Two of these hold the upper deck of a quadcopter above the lower one at the nose, the corner that strikes first in a crash.

- Distance between the decks: 20 mm.
- An M3 screw enters each end. The lower one reaches in 5 mm, the upper one 4 mm.
- The post's axis is 12.7 mm from the aircraft's centre plane. A camera 19 mm wide swings between the pair.
- An upright plate begins 3.3 mm behind the axis.
- The decks are a laminate that dents under a small seat.
- Outdoor use, damp grass included.
- Needed: 1,200 a year.

The camera allows a radius of 3.2 mm and the plate behind allows 3.3 mm, so I take a 6 mm round. It is twice as stiff in bending as a 5 mm one, which suits the corner that gets hit.

It is turned from 6061-T6 bar and anodised against damp. The length is 20 mm. Each end is threaded M3 to a depth of 8 mm, more than either screw needs, so neither can bottom out before it clamps. A 2.5 mm core hole runs right through, which saves a little weight.

The laminate needs seat area, so the outer edges are broken by only 0.1 mm and the thread's mouth opens to only 3.3 mm. That leaves π/4 × (5.8² − 3.3²) = 17.9 mm² at each end.

The model, in FreeCAD:

```python
"""Nose post."""

import FreeCAD as App
import Part
from FreeCAD import Vector

post_h = 20
nose_post_d = 6
post_thread = 8  # M3, at both ends
thread_d, post_core = 3, 2.5
post_break, post_mouth = 0.1, 3.3  # these leave a seat of 17.9 mm2 at each end
diameter = nose_post_d

post = Part.makeCylinder(diameter / 2, post_h)
rims = [e for e in post.Edges if isinstance(e.Curve, Part.Circle)]
post = post.makeChamfer(post_break, rims)
post = post.cut(Part.makeCylinder(post_core / 2, post_h))
for z, inward in ((post_h, Vector(0, 0, -1)), (0, Vector(0, 0, 1))):
    end = Vector(0, 0, z)
    post = post.cut(Part.makeCylinder(thread_d / 2, post_thread, end, inward))
    # 90 degree countersink: as deep as its radius
    post = post.cut(Part.makeCone(post_mouth / 2, 0, post_mouth / 2, end, inward))

result = post
Part.show(result)
```
